This piece closes a model-aircraft servo over its gears and hangs it in the airframe. Heights are from the servo's underside, y from its middle toward the output.

- Sits at height 23.8 on a case 18.4 x 38.3 mm with 1.05 mm walls. Four 2 mm thread-forming screws on 14 x 33.9 reach up to 29.2.
- Mounting face at 27.0: rubber mounts in 4.7 mm holes on 10 x 47, entered from the ends by 3.8 mm slots.
- Ball bearing 10 x 3 at y 9.8, from 32.7 up, loaded to 68 N. Its 6 mm shaft leaves through the top; the gear on that shaft is 16.0 across and ends at 28.7.
- Gear pins of 1.5 mm end at 33.9 (y −9.7) and 34.5 (y −0.7). Their gears end at 32.3, the second 14.6 across.
- A lug on the output, 2.6 wide, 6.6 in radius and 31.9 high, points away from the gear pins at mid-travel and must stop 90 degrees each side of that at 0.6 N m.
- Label 14 x 9 on the roof.
- Seats within 0.03 mm. Yearly need: 50,000.

The bearing and both pins must agree with seats in the case below, so one core forms all three seats, together with the stops and pilot holes. The part is moulded in PA6-GF30 and parted under the ears. Eight tongues with 0.05 mm of play centre it on the case below.

The bearing presses into a 9.97 mm pocket, against a shoulder that touches only its outer ring. A 0.9 mm rib under the roof ties the bearing seat to the pin seats.

The stops reach in to 5.0 mm from the output axis, so they overlap the lug by 1.6 mm over 1.8 mm of height. At 0.6 N m the force is 0.6 / 0.0058 = 103 N, or 36 MPa on the face.

The ears are 2.3 mm thick, each with a gusset. The roof has shouldered sides, a bowed hood, a raised shield and five bars. The label lies in a recess 0.2 mm deep.

The part in build123d (millimetres):

```python
"""Top case."""

from math import radians, tan
from build123d import *

LENGTH, WIDTH, HEIGHT = 38.3, 18.4, 36.6
CORNER_R = 1.5
TOP_SEAM = 23.8
DRAFT = 0.5
LEAN = tan(radians(DRAFT))
WALL = 1.05
EDGE_R, SEAM_BREAK = 0.2, 0.1
LEAD_IN = 0.3
EAR_Z, EAR_T, EAR_SPAN, EAR_W, EAR_R = 27.0, 2.3, 54.0, 18.0, 1.8
EAR_TOP = EAR_Z + EAR_T
MOUNT_X, MOUNT_Y, MOUNT_D, MOUNT_SLOT = 10.0, 47.0, 4.7, 3.8
GUSSET_W, GUSSET_H, GUSSET_L = 1.7, 1.3, 7.3
ROOF = 35.1
SHOULDER = [(-20.0, 31.2), (-15.5, 31.4), (6.0, 36.0), (14.6, 32.6), (20.0, 32.6)]  # y, z of the side walls' crest
SHOULDER_BENDS, SHOULDER_R = (12.0, 12.0, 3.0), 0.7
HOOD_FRONT, HOOD_BELLY, HOOD_REAR = (7.1, -19.0), (8.4, 2.0), (7.9, 18.2)  # x, y of the roof's bowed edge
HOOD_FOOT, HOOD_FLARE, HOOD_R = 30.5, 0.4, 1.0
NOSE = [(-19.3, 30.6), (-18.2, 31.9), (-17.3, 32.3), (-16.0, 33.5), (-15.2, ROOF)]  # y, z: bevel, ledge and cove
NOSE_R, SHIELD_R = 1.5, 0.8
BEAD, BEAD_R = ((7.9, -18.4, 31.8), (8.3, -4.0, 33.8)), 0.4  # x, y, z of the small step at the hood's foot
SHIELD_H, SHIELD_FRONT, SHIELD_FLANK, SHIELD_WIDEST = 0.3, (4.7, -4.8), (7.0, 1.5), (7.8, 10.3)
BAR_W, BAR_H, BAR_PITCH, BAR_Y = 1.1, 0.25, 2.0, -4.3
BAR_LENGTHS = (5.3, 4.3, 6.3, 7.4, 6.3)
BOSS_D, BOSS_R, BOSS_HOLE = 12.0, 0.3, 6.2
LABEL_W = 14.0
LABEL_L = 9.0
LABEL_R = 0.7
LABEL_Y = -10.2
LABEL_SINK, LABEL_GAP = 0.2, 0.1
SCREW_X = 14.0
SCREW_Y = 33.9
PILOT_D = 1.65
PILOT_DEPTHS = (6.2, 7.9)
COLUMN_R = 2.0
STAGE_1 = (9, 51, 0.3, 0.45, 20)
STAGE_4 = (10, 25, 0.6, 0.2, 25)
OUTPUT_Y = 9.8
CENTRE_Y = OUTPUT_Y - (STAGE_4[0] + STAGE_4[1]) * STAGE_4[2] / 2
MOTOR_Y = CENTRE_Y - (STAGE_1[0] + STAGE_1[1]) * STAGE_1[2] / 2
FACE_1, FACE_2, FACE_3, FACE_4 = 0.9, 1.5, 3.2, 5.5  # widths of the wheels
GEAR_GAP, END_FLOAT = 0.4, 0.2  # between wheels that overlap; a gear that rises by its float still clears the next
GEAR_1_Z = 20.0
GEAR_2_Z = GEAR_1_Z + FACE_1 + GEAR_GAP
GEAR_3_Z = GEAR_2_Z + FACE_2 + GEAR_GAP  # the output gear's underside as well
WHEEL_3_Z = GEAR_3_Z + FACE_4 + GEAR_GAP
TRAIN_TOP = WHEEL_3_Z + FACE_3
PIN_BOSS_D = 3.6
CENTRE_PIN_L, CENTRE_PIN_Z, END_PIN_L, END_PIN_Z = 16.0, 18.5, 10.0, 23.9
LUG_W = 2.6
OUTPUT_ROOM_D = 16.5
BEARING_D = 10.0
BEARING_W = 3.0
BEARING_Z = 32.7
OUTER_RING_BORE = 8.8
RING_RELIEF = 0.1
BEARING_NIP = 0.03
GEAR_ROOM_TOP, CEILING, CEILING_FRONT, WHEEL_3_ROOM_D = 30.1, 34.0, (-17.4, -14.3), 15.2
TONGUE_T, TONGUE_H, TONGUE_L, TONGUE_PLAY, END_TONGUE_X = 0.8, 1.2, 1.4, 0.05, 4.3
SIDE_TONGUE_YS = ((MOTOR_Y + CENTRE_Y) / 2, (CENTRE_Y + OUTPUT_Y) / 2)
STOP_X, STOP_T, RIB_T = 5.0, 2.0, 0.9
PIN_SEAT_D, PIN_END_GAP = 1.52, 0.3
UP = (Align.CENTER, Align.CENTER, Align.MIN)
DOWN = (Align.CENTER, Align.CENTER, Align.MAX)
SCREW_PLACES = [(x * SCREW_X / 2, y * SCREW_Y / 2) for x in (-1, 1) for y in (-1, 1)]


def case_plan(z, inset=0.0):
    """The case's outline at a height."""
    with BuildSketch(Plane.XY.offset(z)) as plan:
        RectangleRounded(WIDTH - 2 * inset, LENGTH - 2 * inset, CORNER_R - inset)
    return plan.sketch


def room_plan(z, inset, column_r=COLUMN_R):
    """The room between the walls and the four screw columns."""
    with BuildSketch(Plane.XY.offset(z)) as plan:
        Rectangle(WIDTH - 2 * inset, LENGTH - 2 * inset)
        with GridLocations(2 * SCREW_X, 2 * SCREW_Y, 2, 2):
            RectangleRounded(SCREW_X + 2 * column_r, SCREW_Y + 2 * column_r, column_r, mode=Mode.SUBTRACT)
    return plan.sketch


def hood_plan(z, grow, corner_r):
    """The hood's outline, with bowed sides."""
    (x0, y0), (x1, y1), (x2, y2) = HOOD_FRONT, HOOD_BELLY, HOOD_REAR
    with BuildSketch(Plane.XY.offset(z)) as plan:
        with BuildLine():
            for side in (1, -1):
                ThreePointArc((side * (x0 + grow), y0), (side * (x1 + grow), y1), (side * (x2 + grow), y2 + grow))
            Line((x0 + grow, y0), (-x0 - grow, y0))
            Line((x2 + grow, y2 + grow), (-x2 - grow, y2 + grow))
        make_face()
        fillet(plan.vertices().group_by(Axis.Y)[-1], corner_r)
    return plan.sketch


def gear_room_plan(column_r):
    """The gears' room at the upper seam, relieved round the output gear."""
    with BuildSketch(Plane.XY.offset(TOP_SEAM)) as plan:
        add(room_plan(0, WALL, column_r))
        with Locations((0, OUTPUT_Y)):
            Circle(OUTPUT_ROOM_D / 2)
    return plan.sketch


def mouth(d, align=UP):
    """Lead-in chamfer of a hole that runs up, or down, from the current place."""
    wide, narrow = d / 2 + LEAD_IN, d / 2
    Cone(*((wide, narrow) if align == UP else (narrow, wide)), LEAD_IN, align=align, mode=Mode.SUBTRACT)


def nose_waste():
    """All that lies in front of the nose and above the roof."""
    with BuildPart() as waste:
        with BuildSketch(Plane.YZ) as profile:
            with BuildLine():
                Polyline(NOSE[:3])
                ThreePointArc(*NOSE[2:])
                Polyline(NOSE[-1], (LENGTH, ROOF), (LENGTH, HEIGHT), (NOSE[0][0], HEIGHT), NOSE[0])
            make_face()
            for corner in NOSE[1:3]:
                fillet(profile.vertices().sort_by_distance(corner)[0], NOSE_R)
        extrude(amount=WIDTH, both=True)
    return waste.part


def top_case_skin():
    """The top case as one solid: walls with their shoulders, hood, ears and the roof's relief."""
    with BuildPart() as hood:
        loft([hood_plan(HOOD_FOOT, HOOD_FLARE, HOOD_R + HOOD_FLARE), hood_plan(ROOF, 0, HOOD_R)], ruled=True)
        add(nose_waste(), mode=Mode.SUBTRACT)
        fillet(hood.edges().group_by(Axis.Z)[-1], EDGE_R)
    with BuildPart() as ears:
        with BuildSketch(Plane.XY.offset(EAR_Z)) as plan:
            RectangleRounded(EAR_W, EAR_SPAN, EAR_R)
            with GridLocations(MOUNT_X, MOUNT_Y, 2, 2):
                Circle(MOUNT_D / 2, mode=Mode.SUBTRACT)
            with GridLocations(MOUNT_X, EAR_SPAN, 2, 2):
                Rectangle(MOUNT_SLOT, EAR_SPAN - MOUNT_Y, mode=Mode.SUBTRACT)
            fillet(plan.vertices().filter_by(lambda v: abs(abs(abs(v.X) - MOUNT_X / 2) - MOUNT_SLOT / 2) < 0.01), 1.25 * EDGE_R)
        extrude(amount=EAR_T)
        fillet(ears.edges().group_by(Axis.Z)[-1], EDGE_R)
    with BuildPart() as skin:
        extrude(case_plan(EAR_Z), amount=HEIGHT - EAR_Z, taper=DRAFT)
        with BuildSketch(Plane.YZ) as side:
            Polygon((SHOULDER[0][0], EAR_Z), (SHOULDER[-1][0], EAR_Z), *reversed(SHOULDER), align=None)
            for corner, radius in zip(SHOULDER[1:], SHOULDER_BENDS):
                fillet(side.vertices().sort_by_distance(corner)[0], radius)
        extrude(amount=WIDTH, both=True, mode=Mode.INTERSECT)
        crest = skin.edges().filter_by(lambda e: e.bounding_box().min.Z > HOOD_FOOT)
        fillet(crest.filter_by(lambda e: abs(e.center().X) > WIDTH / 4), SHOULDER_R)
        for x, y, z in BEAD:
            with BuildSketch(Plane.XZ.offset(-y)):
                with Locations((0, z)):
                    RectangleRounded(2 * x, z - EAR_TOP, BEAD_R, align=(Align.CENTER, Align.MAX))
        loft(ruled=True)
        add(nose_waste(), mode=Mode.SUBTRACT)
        add(hood.part)
        extrude(case_plan(EAR_Z), amount=TOP_SEAM - EAR_Z, taper=DRAFT)
        chamfer(skin.edges().group_by(Axis.Z)[0], SEAM_BREAK)
        add(ears.part)
        with BuildSketch(Plane.YZ):  # gussets
            root = LENGTH / 2 - 0.1
            Polygon((root, EAR_TOP), (root + GUSSET_L, EAR_TOP), (root, EAR_TOP + GUSSET_H), align=None)
            mirror(about=Plane.YZ)
        extrude(amount=GUSSET_W / 2, both=True)

        with BuildSketch(Plane.XY.offset(ROOF)) as shield:  # raised shield
            with BuildLine():
                ThreePointArc(SHIELD_FRONT, SHIELD_FLANK, SHIELD_WIDEST)
                mirror(about=Plane.YZ)
                CenterArc((0, SHIELD_WIDEST[1]), SHIELD_WIDEST[0], 0, 180)
                Line(SHIELD_FRONT, (-SHIELD_FRONT[0], SHIELD_FRONT[1]))
            make_face()
            fillet(shield.vertices().group_by(Axis.Y)[0], SHIELD_R)
        extrude(amount=SHIELD_H)
        with BuildSketch(Plane.XY.offset(ROOF + SHIELD_H)):  # five bars
            for k, length in enumerate(BAR_LENGTHS, -2):
                with Locations((k * BAR_PITCH, BAR_Y + length / 2)):
                    Rectangle(BAR_W, length)
        extrude(amount=BAR_H)
        with Locations((0, OUTPUT_Y, ROOF)):
            Cylinder(BOSS_D / 2, HEIGHT - ROOF, align=UP)
        fillet(skin.edges().group_by(Axis.Z)[-1], BOSS_R)
        with BuildSketch(Plane.XY.offset(ROOF)):  # label recess
            with Locations((0, LABEL_Y)):
                RectangleRounded(LABEL_W + 2 * LABEL_GAP, LABEL_L + 2 * LABEL_GAP, LABEL_R + LABEL_GAP)
        extrude(amount=-LABEL_SINK, mode=Mode.SUBTRACT)
    return skin.part


def tongue_plan(z, outward):
    """Eight tongues that centre the top case in the middle case; outward widens them into the wall."""
    x, y = WIDTH / 2 - WALL - TONGUE_PLAY - TONGUE_T / 2, LENGTH / 2 - WALL - TONGUE_PLAY - TONGUE_T / 2
    with BuildSketch(Plane.XY.offset(z)) as plan:
        with Locations([(side * (x + outward / 2), at) for side in (-1, 1) for at in SIDE_TONGUE_YS]):
            Rectangle(TONGUE_T + outward, TONGUE_L)
        with GridLocations(2 * END_TONGUE_X + outward, 2 * y + outward, 2, 2):
            Rectangle(TONGUE_L + outward, TONGUE_T + outward)
    return plan.sketch


skin = top_case_skin()
with BuildPart() as hood_room:
    loft([hood_plan(GEAR_ROOM_TOP, 4 * LEAN - RIB_T, COLUMN_R * 2), hood_plan(CEILING, -WALL, COLUMN_R * 2)], ruled=True)
    with BuildSketch(Plane.YZ):
        Polygon((-LENGTH, GEAR_ROOM_TOP), (CEILING_FRONT[0], GEAR_ROOM_TOP), (CEILING_FRONT[1], CEILING), (-LENGTH, CEILING), align=None)
    extrude(amount=WIDTH, both=True, mode=Mode.SUBTRACT)
    with BuildSketch(Plane.XY.offset(GEAR_ROOM_TOP)):  # the screw columns and the tongues' ribs run on to the ceiling
        add(room_plan(0, WALL + 0.1, COLUMN_R + 0.1))
        add(offset(tongue_plan(0, 2), 0.1, kind=Kind.INTERSECTION, mode=Mode.PRIVATE), mode=Mode.SUBTRACT)
        with Locations([(side * (STOP_X + WIDTH / 2), OUTPUT_Y - LUG_W / 2 - STOP_T / 2) for side in (-1, 1)]):
            Rectangle(WIDTH, STOP_T, mode=Mode.SUBTRACT)  # the two travel stops
    extrude(amount=CEILING - GEAR_ROOM_TOP, taper=DRAFT, mode=Mode.INTERSECT)
    with BuildSketch(Plane.XY.offset(GEAR_ROOM_TOP)):  # relief round gear 3
        with Locations((0, CENTRE_Y)):
            Circle(WHEEL_3_ROOM_D / 2)
    extrude(amount=CEILING - GEAR_ROOM_TOP, taper=DRAFT)
with BuildPart() as case:
    add(skin)
    extrude(gear_room_plan(COLUMN_R) - tongue_plan(TOP_SEAM, 2), amount=GEAR_ROOM_TOP - TOP_SEAM, dir=(0, 0, 1), taper=DRAFT, mode=Mode.SUBTRACT)
    add(hood_room.part, mode=Mode.SUBTRACT)
    extrude(tongue_plan(TOP_SEAM, 0), amount=-TONGUE_H)
    chamfer(case.edges().group_by(Axis.Z)[0], LEAD_IN / 2)

    with Locations((0, (MOTOR_Y + OUTPUT_Y) / 2, CEILING)):  # rib from seat to seat
        Box(RIB_T, OUTPUT_Y - MOTOR_Y, CEILING - BEARING_Z - LEAD_IN, align=DOWN)
    for y, pin_top in ((MOTOR_Y, END_PIN_Z + END_PIN_L), (CENTRE_Y, CENTRE_PIN_Z + CENTRE_PIN_L)):  # pin seats
        with Locations((0, y, TRAIN_TOP + END_FLOAT)):
            Cylinder(PIN_BOSS_D / 2, CEILING - TRAIN_TOP - END_FLOAT, align=UP)
            Cylinder(PIN_SEAT_D / 2, pin_top + PIN_END_GAP - TRAIN_TOP - END_FLOAT, align=UP, mode=Mode.SUBTRACT)
            mouth(PIN_SEAT_D)
    with Locations((0, OUTPUT_Y, BEARING_Z)):  # bearing seat, its shoulder clear of the inner ring
        Cylinder(BOSS_D / 2, CEILING - BEARING_Z, align=UP)
        Cylinder((BEARING_D - BEARING_NIP) / 2, BEARING_W, align=UP, mode=Mode.SUBTRACT)
        mouth(BEARING_D - BEARING_NIP)
        Cylinder(OUTER_RING_BORE / 2, BEARING_W + RING_RELIEF, align=UP, mode=Mode.SUBTRACT)
        Cylinder(BOSS_HOLE / 2, HEIGHT - BEARING_Z, align=UP, mode=Mode.SUBTRACT)
    for x, y in SCREW_PLACES:  # pilot holes, cored deeper into the taller rear columns
        with Locations((x, y, TOP_SEAM)):
            Cylinder(PILOT_D / 2, PILOT_DEPTHS[y > 0], align=UP, mode=Mode.SUBTRACT)
            mouth(PILOT_D)

result = case.part
```
